This wall closes the right side of a weighing chamber and hides the cables behind it. 25 a year.

Zero is the inner face of the front rails, y to the rear, and the top of the granite slab, z upward.

- Two uprights, with inner faces at y = 0 and 740, have grooves 2 wide and 8 deep from z = 62 to 757. Above and below that, rails with the same inner faces and no upright grooves stand in the way.
- The ceiling's underside is at z = 781.25. A foam seal on the slab's side, from z = −16 to −4, must press on the wall.
- Cables enter through three grommets for 14 mm holes at z = 766, y = 18, 40 and 550.
- Behind the wall, M4 studs hold cable clips at z = 706, y = 130, 360 and 590, and an earth lug at y = 650, z = 739.

The wall slides down from above. No screw may show in the chamber.

A flat sheet that stands in the two grooves needs no fixing at all. I take steel DC01, 1.5 thick: it holds clinch studs, and powder paint on both sides still leaves it free in the 2 mm groove.

Between the rails the sheet is 755 wide, so each edge stands 7.5 deep in its groove. Above and below there are no upright grooves, so the corners are cut away and the sheet narrows to 739, which passes between the rails with 0.5 on each side. The notches begin 0.2 inside the rails' faces.

It reaches from z = −18, just past the foam seal, to 780.5, close under the ceiling. That is 798.5 in all.

The laser cuts the outline, the three grommet holes and four holes of 4 for the studs in one go. The studs are pressed in flush, so the chamber side stays smooth. On the back, the threads of all four studs are masked before painting, and so is a spot of 12 round the earth stud, so that the lug earths the sheet through bare steel. There is no bend.

The part in CadQuery (millimetres):

```python
"""Right wall, laid flat: x is the brief's y less 250, y is the brief's z plus 781, and z runs from 0 at the chamber face to 1.5 at the back."""

import cadquery as cq


def mid(span):
    return (span[0] + span[1]) / 2


def size(span):
    return span[1] - span[0]


def inset(span, by):
    return (span[0] + by, span[1] - by)


GRANITE_TOP = 781
P_CLIP_LEG = 13
GROMMET_HOLE = 14
CAB_Y = (-330, 570)
BAR = 80
INNER_GROOVE_AT = 15
SHEET_T = 1.5
PANEL_IN = 7.5
RAIL_Z = (98, 803, 1578, 2283)
CLEAR_Y = inset(CAB_Y, BAR)
TIERS = [(low + BAR / 2, high - BAR / 2) for low, high in zip(RAIL_Z, RAIL_Z[1:])]
CEILING_Z = RAIL_Z[2] - INNER_GROOVE_AT
LAMP_Y, PROBE_Y = -210, 300
WALL_PORT_Z = CEILING_Z - 16
WALL_PORTS = [(y, WALL_PORT_Z) for y in (LAMP_Y, PROBE_Y, LAMP_Y - 22)]
WALL_CLIPS = [(y, 1500) for y in (340, 110, -120)]
EARTH_STUD = (400, 1520)
STUDS = [EARTH_STUD, *[(y, z - P_CLIP_LEG) for y, z in WALL_CLIPS]]


def block(x, y, t):
    return cq.Workplane("XY").center(mid(x), mid(y)).rect(size(x), size(y)).extrude(t)


def notched(x, y, inner_x, inner_y, t=SHEET_T):
    """A sheet with its four corners cut away."""
    return block(x, inner_y, t).union(block(inner_x, y, t))


def chamber_wall():
    return notched(inset(CLEAR_Y, -PANEL_IN), (GRANITE_TOP - 18, CEILING_Z - SHEET_T), inset(CLEAR_Y, 0.5), inset(TIERS[1], 0.2))


ports = cq.Workplane("XY").pushPoints(WALL_PORTS).circle(GROMMET_HOLE / 2).extrude(SHEET_T)
stud_holes = cq.Workplane("XY").pushPoints(STUDS).circle(4 / 2).extrude(SHEET_T)

result = chamber_wall().cut(ports).cut(stud_holes)
```
